Each end of a servo motor's rotor core needs a plate that clamps the core's steel sheets, keeps the magnets from creeping out endways and offers metal that can be drilled away to balance the rotor. It sits tight on a 30.0 mm shaft seat against the core's end face; the front one also stops against a 34 mm shaft collar, the magnets lie between radii 31.1 and 35.1 mm, and the plate turns inside a 72 mm bore at up to 3,000 rpm. Balancing leaves corrections of about 10 g mm at each end, and 40,000 plates are needed a year.

The plate lies across the ends of magnets of alternating polarity. Ordinary steel would short their flux, so it is stainless 304, which is practically non-magnetic.

A plain ring is quickest to blank. A blanked hole is too rough for a press fit, so it is punched undersize and bored to 29.95 mm, 0.05 mm under the seat. A 0.5 mm lead-in on one side starts it squarely on the shaft.

The outside is 69 mm. That covers most of the magnets' height and leaves 1.5 mm all round to the bore.

The thickness of 3.04 mm gives enough to drill: a flat-bottomed 6 mm hole 2 mm deep removes 0.45 g, and at a radius of 30 mm that corrects 13 g mm, more than one end normally needs. It must be cut with an end mill or a flat-bottomed drill: an ordinary 118° drill has a point 1.8 mm long, which at that depth would reach 3.8 mm down, through the plate and into the core.

The part in CadQuery (millimetres):

```python
"""Balance plate."""

import cadquery as cq

lead_in = 0.5
core_seat_d = 30
balance_d, balance_thick, balance_grip = 69, 3.04, 0.05

balance_bore_r = (core_seat_d - balance_grip) / 2

result = (
    cq.Workplane("XY")
    .circle(balance_d / 2)
    .circle(balance_bore_r)
    .extrude(balance_thick)
    .faces(">Z")
    .edges(cq.selectors.RadiusNthSelector(0))
    .chamfer(lead_in)
)
```
